The bend reducer of a robot wrist lies open at one end of a round housing, and this part closes it.

- Housing: 153 mm outside diameter, with a 2 mm radius on its edge, so the machined face is flat out to 149 mm. It has four M4 threads on a 134 mm circle. The reducer's recess is 118 mm wide at the face.
- A 6 mm hole for the zeroing pin goes right through the housing, 64 mm from its centre and midway between two threads. It is open at the back.
- The reducer and its screws fill a diameter of 115 mm and stand 1 mm proud of that face. The middle turns at up to 3,300 rpm.
- The wrist works among castings and flying chips, and is knocked now and then. Screw heads should not catch.
- Liquid gasket is used on the joint.
- The cover comes off when the axis is zeroed, so it must go back on without adjustment.
- Annual need: 1,500.

Knocks rule out a thin pressing, so the cover is a sand casting in A356, made rim down over one core and faced on the rim.

It is 149 mm across, 2 mm inside the housing's outside all round, where the flat face ends, so a small offset of the raw casting does not stand out beyond the housing. The room inside is 116 mm wide at the mouth and 13 mm deep, which leaves 12 mm in front of the reducer's screws. With the housing's recess 118 mm wide, that makes a joint land 15.5 mm wide, enough for the M4 screws and the gasket except at the zeroing hole. There only 2 mm is left between the hole and the recess. The gasket must run unbroken along that strip, and be kept out of the hole, which the pin has to enter.

The outside slopes inward from the rim. The screws sit in pockets with 5 mm of metal under their heads, and the heads lie below the slope. The cover is 26 mm high, with a dished middle that is 4 mm thick.

The model, in CadQuery:

```python
"""Bend cover."""

import cadquery as cq

CLEARANCE = {4: 4.5}  # ISO 273 medium

B_RING_D = 156
B_OD = 115
B_COVER_H = 26
B_COVER_BOLTS_D = 134
B_COVER_BOLTS_M = 4
B_COVER_BOLTS_GRIP = 5


def revolved(profile, rounds=()):
    """A solid of revolution from (diameter, height) corners; rounds: (corner number, radius)."""
    corners = [(d / 2, z) for d, z in profile]
    half = cq.Sketch().polygon([*corners, corners[0]])
    for k, radius in rounds:
        corner = cq.selectors.NearestToPointSelector((*corners[k], 0))
        half = half.reset().vertices(corner).fillet(radius)
    return cq.Workplane("XZ").placeSketch(half.reset()).revolve(360, (0, 0, 0), (0, 1, 0))


bend_cover_skin = revolved(
    [
        (0, 0),
        (B_RING_D - 7, 0),
        (B_RING_D - 9, 8),
        (112, B_COVER_H),
        (84, B_COVER_H),
        (70, B_COVER_H - 9),
        (0, B_COVER_H - 9),
    ],
    rounds=[(2, 8), (3, 6), (4, 4), (5, 4)],
)

bend_cover_room = revolved(
    [(0, -5), (B_OD + 2, -5), (B_OD - 2, B_COVER_H - 13), (0, B_COVER_H - 13)],
    rounds=[(2, 6)],
)

cover = bend_cover_skin.cut(bend_cover_room)

# Clearance holes with spot faces for the bolt heads
cover = (
    cover.copyWorkplane(cq.Workplane("XY", origin=(0, 0, B_COVER_BOLTS_GRIP + 16)))
    .polarArray(B_COVER_BOLTS_D / 2, 45, 360, 4)
    .cboreHole(CLEARANCE[B_COVER_BOLTS_M], 8, 16)
)

result = cover
```
